Close the open top of a pinion's casing so that no fingers or flash get in. From the pinion's axis, the casing's outline has corners at (-66, -66), (182, -66), (182, 14), (56, 66) and (-66, 66), the last three rounded with 20, 30 and 60 mm. Its openings are 124 mm wide at (0, 0) and 64 mm wide at (141, -25.5). The pinion turns in the first, with its end face level with the casing's top.

A lance slides past along x. Its side covers everything below y -38.5 and runs 2 mm above the casing, so the lid must stay out of its way. Two M6 screws at (85, -22) and (80, 25) run down through the casing into the plate below and can hold the lid as well. The casing has a counterbore for each, 11 mm wide and 7 mm deep, which stays empty under the lid. Oil and spray mist are about; there is no load. 30 a year.

The lance already closes part of the casing, so the lid covers only the rest. It stops at y -35.5, which leaves a 3 mm slot beside the moving lance, too narrow for a finger. Elsewhere it follows the casing's outline, 248 x 101.5 mm overall, so no edge sticks out.

With no load, 2 mm aluminium sheet would be strong enough, but a flat lid would have no gap to the pinion's end face and would rub on it. So the lid is 4 mm sheet, with a recess milled 2 mm deep into its underside, 124 mm wide round (0, 0). The 4 mm also back the screws' 10 mm heads over the empty counterbores, and screws 65 mm long still reach 10 mm into the plate. It is laser-cut flat, with two 6.6 mm holes, and needs no bend. The long casing screws hold it, so it needs no fasteners of its own. Anodising protects it all over.

The part in FreeCAD (millimetres):

```python
"""Gear lid."""

import FreeCAD as App
import Part
from FreeCAD import Vector

CLEAR = {4: 4.5, 5: 5.5, 6: 6.6, 8: 9, 10: 11, 12: 13.5}
GEAR_COVER_OUTLINE, GEAR_COVER_RADII = [(-66, -66), (182, -66), (182, 14), (56, 66), (-66, 66)], {0: 5, 1: 5, 2: 20, 3: 30, 4: 60}
GEAR_COVER_HOLES = [(85, -22), (80, 25)]
LID_EDGE = -35.5
LID_T = 4
PINION_ROOM, LID_RECESS = 124, 2  # keeps the lid off the pinion's end face


def outline(corners, height, radii):
    """A plate through corners; radii maps a corner's number to its radius."""
    points = [Vector(x, y, 0) for x, y in corners]
    plate = Part.Face(Part.makePolygon(points + points[:1])).extrude(Vector(0, 0, height))
    for k, radius in radii.items():
        middle = points[k] + Vector(0, 0, height / 2)
        edges = [e for e in plate.Edges if e.CenterOfMass.distanceToPoint(middle) < 0.001]
        plate = plate.makeFillet(radius, edges)
    return plate


lid = outline([(x, max(y, LID_EDGE)) for x, y in GEAR_COVER_OUTLINE], LID_T, GEAR_COVER_RADII)
for x, y in GEAR_COVER_HOLES:
    lid = lid.cut(Part.makeCylinder(CLEAR[6] / 2, LID_T, Vector(x, y, 0)))

# the recess runs out through the lower edge; its seam is turned to that open side
recess = Part.makeCylinder(PINION_ROOM / 2, LID_RECESS)
recess.rotate(Vector(0, 0, 0), Vector(0, 0, 1), -90)
lid = lid.cut(recess)

result = lid.removeSplitter()
Part.show(result)
```
